Behind the port float we need one piece that supports the propeller's tube and gives the propeller guard something to fix to. Dimensions in mm: x forward from the boat's stern, z up from the keel, y from the shaft's plane.

The tube is 12 in diameter, along x at z = 38; its 14 mm head ends at x = 88 and must stop there. Ahead thrust is 11 N, pushing the tube forward. The float's ABS stern face slopes from about x = 143 at z = 2.5 through 141 at z = 6 to 135 at z = 56; use the hull surface. The guard's floor has its inside at z = 2.5, with holes at x = 129, y = ±17 for 3 x 12 countersunk screws. Its sides have their inner faces about 42.5 either side, leaning 3°, with holes at x = 129, z = 45 for 2.9 x 9.5 tapping screws. Floor and sides have slots for the water from x = 40 to 116.

A 47 mm propeller turns just aft of the head, so keep its inflow open. Always under water, with knocks on the guard. Yearly need: 200.

One face has to match the hull, two others the leaning guard, and a long bore must line up with the shaft. Printed PA12 gives all of that without a tool at 200 a year.

The body starts at x = 123 and ends on the float's stern face, less a thin gap for adhesive. It goes no further than x = 141, while the hull curves away below z = 6 and towards its outboard corner: the foot's lower edge ends up to 3.5 mm short of it, the crossbar's outboard end up to 2 mm; fill these wedges with adhesive. The body is only as large as its jobs: a column 26 wide and 54 high round the tube, a foot 46 wide for the two floor screws, and an 11 mm high crossbar that reaches the guard's sides. The float's face stands right ahead of them, so the propeller draws its water mainly through the guard's slots, aft of the body, where only the block's cone stands in the flow.

From the column a cone runs aft to x = 88, tapering from 24 to 16 mm. It supports the tube close to the propeller, and its end face stops the tube's head, so ahead thrust presses the head on the block and does not rely on the glue. The bore is 12.3 for a bonded 12 mm tube. The four screws cut their own threads in 2.3 mm pilot holes.

The part in FreeCAD (millimetres):

```python
"""Port stern block."""

import math
import FreeCAD as App
import Part
from FreeCAD import Vector

STATIONS = [
    (-1, 0, 190, 0, 212, 0), (1, 55, 191, 26, 212, 10), (4, 105, 193, 52, 212, 20), (7, 146, 196, 76, 214, 32), (16, 181, 207, 95, 224, 43),
    (55, 186, 228, 100, 240, 46), (105, 192, 250, 100, 258, 46), (150, 194, 273, 99, 278, 46), (195, 196, 297, 98, 300, 46), (260, 196, 327, 97, 328, 46),
    (345, 193, 370, 95, 366, 46), (435, 185, 422, 92, 410, 46), (500, 178, 460, 90, 440, 46), (540, 173, 483, 89, 460, 46), (578, 169, 502, 87, 478, 46),
    (614, 165, 519, 83, 494, 43), (643, 151, 530, 70, 504, 32), (657, 113, 535, 50, 506, 20), (673, 60, 539, 26, 506, 10), (691, 0, 541, 0, 506, 0)]
GLUE = 0.2
DRAFT = 2.6
SLOPE = math.tan(math.radians(DRAFT))
ROOF_Z = 163
TUNNEL = 44
OVERHANG = 12
STERN_TUNNEL, FLARE_X, BOW_TAPER = 72, (120, 240), 2  # the tunnel between the two floats: its half width at the stern, the x over which it narrows to TUNNEL, and its widening on each side at the bow
FLOAT = [(0, 170, 474, 474, 28, 10), (0, 155, 492, 494, 14, 10), (0, 141, 510, 513, 0, 10), (15, 139, 528, 535, 0, 4), (40, 137, 548, 558, 0, 1),
         (68, 134, 560, 580, 0, 0), (88, 108, 571, 604, 0, 0), (112, 60, 585, 630, 0, 0), (132, 21, 604, 641, 0, 0), (150, 20, 628, 645, 0, 0),
         (180, 19, 630, 648, 0, 0), (208, 18, 638, 651, 0, 0), (228, 18, 638, 651, 0, 0)]
PILOT = 2.3
SHAFT_Y = 124
SHAFT_Z = 38
TUBE_X = (74, 150)
TUBE_D = 12
TUBE_HEAD = (14, 14)
GUARD = [(26, -3, 27, 44), (58, 0, 37, 47), (98, 0, 42, 49), (150, 3, 43, 50)]
GUARD_TOP = 134
GUARD_WALL = 2.5
GUARD_R = 11
GUARD_SCREW_X, GUARD_SCREW_Z, KEEL_SCREWS = 129, 45, 17
SIDES = (1, -1)


def blend(points, t, closed=True):
    """The point at t on the cubic B-spline of these control points."""
    i, n = math.floor(t), len(points)
    f = t - i
    weights = (1 - f) ** 3, 3 * f ** 3 - 6 * f * f + 4, -3 * f ** 3 + 3 * f * f + 3 * f + 1, f ** 3

    def pick(k):
        if closed or 0 <= k < n:
            return points[k % n]
        return points[0] + (points[1] - points[0]) * k if k < 0 else points[-1] + (points[-1] - points[-2]) * (k - n + 1)

    return sum((pick(i - 1 + k) * (w / 6) for k, w in enumerate(weights)), Vector())


def spline(points, start, end):
    """The cubic spline through these points, one unit of parameter apart, with these end derivatives."""
    n = len(points) - 1
    ratios, values = [0.5], [(points[0] * 3 + start) * 0.5]
    for p in points[1:-1]:
        ratios.append(1 / (4 - ratios[-1]))
        values.append((p * 6 - values[-1]) * ratios[-1])
    inner = [(points[-1] * 3 - end - values[-1]) * (1 / (2 - ratios[-1]))]
    for ratio, value in zip(ratios[:0:-1], values[:0:-1]):
        inner.append(value - inner[-1] * ratio)
    poles = [points[0], points[0] + start * (1 / 3)] + inner[:0:-1] + [points[-1] - end * (1 / 3), points[-1]]
    curve = Part.BSplineCurve()
    curve.buildFromPolesMultsKnots(poles, [4] + [1] * (n - 1) + [4], [float(k) for k in range(n + 1)], False, 3)
    return curve.toShape()


def two_halves(points):
    """The closed curve through these points as two edges, which meet amidships."""
    n, first = len(points), len(points) // 4 - 1
    ways = [((points[(k + 1) % n] - points[k - 1]) * 8 - points[(k + 2) % n] + points[k - 2]) * (1 / 12) for k in range(n)]
    runs = (range(first, n - first + 1), range(-first, first + 1))
    return Part.Wire([spline([points[k] for k in run], ways[run[0]], ways[run[-1]]) for run in runs])


def surface(net):
    """Rows of points on a net's surface, each with its outward normal."""
    rings, e = net(), 0.0001
    columns = [([blend(r, k / 2) for r in rings], [blend(r, k / 2 + e) for r in rings]) for k in range(2 * len(rings[0]))]
    rows = []
    for t in (j / 4 for j in range(4 * len(rings) - 3)):
        row = []
        for a, b in columns:
            p = blend(a, t, False)
            along = (blend(b, t, False) - p) * (1 / e)
            up = (blend(a, t + e, False) - p) * (1 / e)
            row.append((p, along.cross(up).normalize()))
        rows.append(row)
    return rows


def skin(net, depth=0):
    """The solid inside a net's surface, that much below it."""
    rows = [[p - normal * depth for p, normal in row] for row in surface(net)]
    for k in (0, -1):
        z = round(rows[k][0].z, 3)
        rows[k] = [Vector(p.x, p.y, z) for p in rows[k]]
    return Part.makeLoft([two_halves(row) for row in rows], True, False, False, 8)


def beam(x):
    """The rim's half width along the side."""
    side = STATIONS[4:16]
    a, b = next(((a, b) for a, b in zip(side, side[1:]) if x <= b[0]), side[-2:])
    return a[1] + (b[1] - a[1]) * (x - a[0]) / (b[0] - a[0])


def tunnel(x, more=0):
    """The tunnel's half width at its roof; its narrow part may be so much wider."""
    aft, fore = FLARE_X
    return STERN_TUNNEL + (TUNNEL + more - STERN_TUNNEL) * min(max((x - aft) / (fore - aft), 0), 1)


def float_net():
    rings, brim = [], FLOAT[-2][0]
    for z, aft, fore, nose, tuck, bilge in FLOAT:
        xs, flare = [aft, aft + 24, *(aft + 24 + (fore - aft - 64) * k / 6 for k in range(1, 7)), fore], SLOPE * (ROOF_Z - min(z, brim)) + tuck
        inner = [(x, tunnel(x, bilge) + flare) for x in (aft + 24, max(FLARE_X[0], aft / 2 + 112), *(FLARE_X[1] + dx for dx in (-35, 0, 35)), (FLARE_X[1] + fore) / 2, nose - 50)]
        outer = [beam(x) - OVERHANG - SLOPE * (brim - min(z, brim)) - tuck for x in xs]
        step, stem = tunnel(aft, bilge) + flare, tunnel(fore, bilge) + BOW_TAPER + flare
        stern = [(aft + 2, outer[0] - 1), (aft, (step + outer[0]) / 2), (aft, step + 2)]
        bow = [(nose - 8, stem - tuck / 3), (0.8 * nose + 0.2 * fore + 2, (stem + outer[-1]) / 2 + 4), (fore - 8, outer[-1] - 2)]
        side = list(zip(xs, outer))[-2:0:-1]
        rings.append([Vector(x, y, z) for x, y in side[-4:] + stern + inner + bow + side[:-4]])
    return rings


def guard_section(x, lean, keel, top):
    """A guard's cross-section with its rounded keel corners."""
    lean = math.radians(lean)
    angle = math.atan2(GUARD_TOP, top - keel)
    run = GUARD_R * math.tan(angle / 2)

    def at(y, h):
        return Vector(x + h * math.sin(lean), y, h * math.cos(lean))

    corner = [(keel - run, 0),
              (keel - run + GUARD_R * math.sin(angle / 2), GUARD_R * (1 - math.cos(angle / 2))),
              (keel + run * math.cos(angle), run * math.sin(angle))]
    a, b, c = [at(y, h) for y, h in corner]
    d, e, f = [at(-y, h) for y, h in corner]
    right, left = at(top, GUARD_TOP), at(-top, GUARD_TOP)
    return Part.Wire([
        Part.LineSegment(d, a).toShape(),
        Part.Arc(a, b, c).toShape(),
        Part.LineSegment(c, right).toShape(),
        Part.LineSegment(right, left).toShape(),
        Part.LineSegment(left, f).toShape(),
        Part.Arc(f, e, d).toShape()])


def guard_body():
    """About the shaft's plane y = 0."""
    return Part.makeLoft([guard_section(*section) for section in GUARD], True, False, False, 8)


def guard_seats():
    """The points and outward normals on a guard's sides that its screws bear on."""
    guard = guard_body()
    line = Part.makeLine(Vector(GUARD_SCREW_X, -100, GUARD_SCREW_Z), Vector(GUARD_SCREW_X, 100, GUARD_SCREW_Z))
    seats = []
    for vertex in guard.common(line).Vertexes:
        point = vertex.Point
        face = min(guard.Faces, key=lambda f: f.distToShape(vertex)[0])
        normal = face.normalAt(*face.Surface.parameter(point))
        seats.append((point, normal if normal.y * point.y > 0 else normal * -1))
    return seats


def make_port_stern_block():
    """Bonded to the float's stern face: it carries the stern tube and the guard.
    Here y counts from the boat's centre plane, so the shaft's plane lies at y = 124."""
    aft, shaft = GUARD_SCREW_X - 6, Vector(0, SHAFT_Y, 0)
    seats = [(point + shaft, normal) for point, normal in guard_seats()]

    width = 2 * KEEL_SCREWS + 12
    keel = Part.makeBox(18, width, 14, Vector(aft, SHAFT_Y - width / 2, GUARD_WALL))
    post = Part.makeBox(18, 26, 54, Vector(aft, SHAFT_Y - 13, GUARD_WALL))
    arms = Part.makeBox(18, 2 * GUARD[-1][3], 11, Vector(aft, SHAFT_Y - GUARD[-1][3], GUARD_SCREW_Z - 5.5))
    block = keel.multiFuse([post, arms]).removeSplitter()
    block = block.makeFillet(2, [e for e in block.Edges if e.BoundBox.XLength > 17])

    length = aft - TUBE_X[0] - TUBE_HEAD[1]
    block = block.fuse(Part.makeCone(12, TUBE_D / 2 + 2, length, Vector(aft, SHAFT_Y, SHAFT_Z), Vector(-1, 0, 0)))
    block = block.cut(Part.makeCylinder(TUBE_D / 2 + 0.15, 100, Vector(aft - 50, SHAFT_Y, SHAFT_Z), Vector(1, 0, 0)))

    for point, normal in seats:
        block = block.cut(Part.makeCylinder(150, 60, point - normal * (GUARD_WALL + 0.2), normal))
    block = block.cut(skin(float_net, -GLUE / 2))

    for s in SIDES:
        block = block.cut(Part.makeCylinder(PILOT / 2, 14, Vector(GUARD_SCREW_X, SHAFT_Y + s * KEEL_SCREWS, 0)))
    for point, normal in seats:
        block = block.cut(Part.makeCylinder(PILOT / 2, 14, point, normal * -1))
    return block


result = make_port_stern_block()
Part.show(result)
```
